A piston rod pushes a cross plate through this piece, and must stay free to lie 0.5 mm off true in any direction. With the plate's rear face as datum, the rod's M4 thread ends in a 5 mm shoulder 4 mm behind it. The plate has an 8 mm hole through a 4.5 mm web, countersunk to 8.4 mm, and a round nut on the same thread is locked against this piece from in front, without clamping the web. When the slide is home, the piece dips into a 17 mm bore, with at least 4.3 mm of room behind the plate. The push reaches 201 N. Assembly needs a spanner hold on it. 4,000 are used each year.

The nut needs something solid to lock against that isn't the plate. So the collar has a sleeve, 7 mm across, that passes through the 8 mm hole with 0.5 mm all round. At 4.65 mm it is 0.15 mm longer than the web, and that is the plate's end play.

The head is a 4 mm slice of 13 mm hexagon bar, run home on the rod's shoulder. Its corners measure 15 mm, so it enters the 17 mm bore with 1 mm to spare. With the rod fully off centre, its flats still overlap the hole's edge by 6.0 − 4.2 = 1.8 mm.

Free-cutting steel suits a small threaded part with a 1.5 mm sleeve wall. Sleeve, thrust face and thread are turned in one chucking, so the face stands square to the thread. Zinc plating keeps rust off.

The model, in build123d:

```python
"""Rod collar."""

from math import radians, tan
from build123d import *

EDGE = 0.3  # broken edges and lead-ins
YOKE_T = 10
NUT_POCKET_DEPTH = 5.5
HEX_BEVEL = 30
COLLAR_AF = 13
COLLAR_FACE = 14
COLLAR_T = 4
FLOAT_D, FLOAT_PLAY, NUT_MOUTH = 7, 0.15, 4.2
FLOAT_L = YOKE_T - NUT_POCKET_DEPTH + FLOAT_PLAY
ROD_THREAD = 4


def polygon(points, plane=Plane.XY):
    with BuildSketch(plane) as sketch:
        with BuildLine():
            Polyline(*points, close=True)
        make_face()
    return sketch.sketch


def turned(profile, mode=Mode.ADD):
    """Revolves (diameter, z) corners about Z."""
    return revolve(polygon([(d / 2, z) for d, z in profile], Plane.XZ), Axis.Z, mode=mode)


def hex_body(across_flats, face, length):
    """A length of hexagon bar, bevelled at both ends."""
    wide = 2 * across_flats
    rise = (wide - face) / 2 * tan(radians(HEX_BEVEL))
    with BuildSketch() as sketch:
        RegularPolygon(across_flats / 2, 6, major_radius=False)
    extrude(sketch.sketch, amount=length)
    turned([(face, 0), (wide, rise), (wide, 0)], Mode.SUBTRACT)
    turned([(face, length), (wide, length), (wide, length - rise)], Mode.SUBTRACT)


def nut_thread(d, mouth, start, end):
    """A through thread, countersunk at both ends."""
    sink = (mouth - d) / 2
    turned([(0, start), (mouth, start), (d, start + sink), (d, end - sink), (mouth, end), (0, end)], Mode.SUBTRACT)


with BuildPart() as collar:
    hex_body(COLLAR_AF, COLLAR_FACE, COLLAR_T)
    turned([(0, 0), (FLOAT_D, 0), (FLOAT_D, EDGE - FLOAT_L), (FLOAT_D - 2 * EDGE, -FLOAT_L), (0, -FLOAT_L)])
    nut_thread(ROD_THREAD, NUT_MOUTH, -FLOAT_L, COLLAR_T)

result = collar.part
```
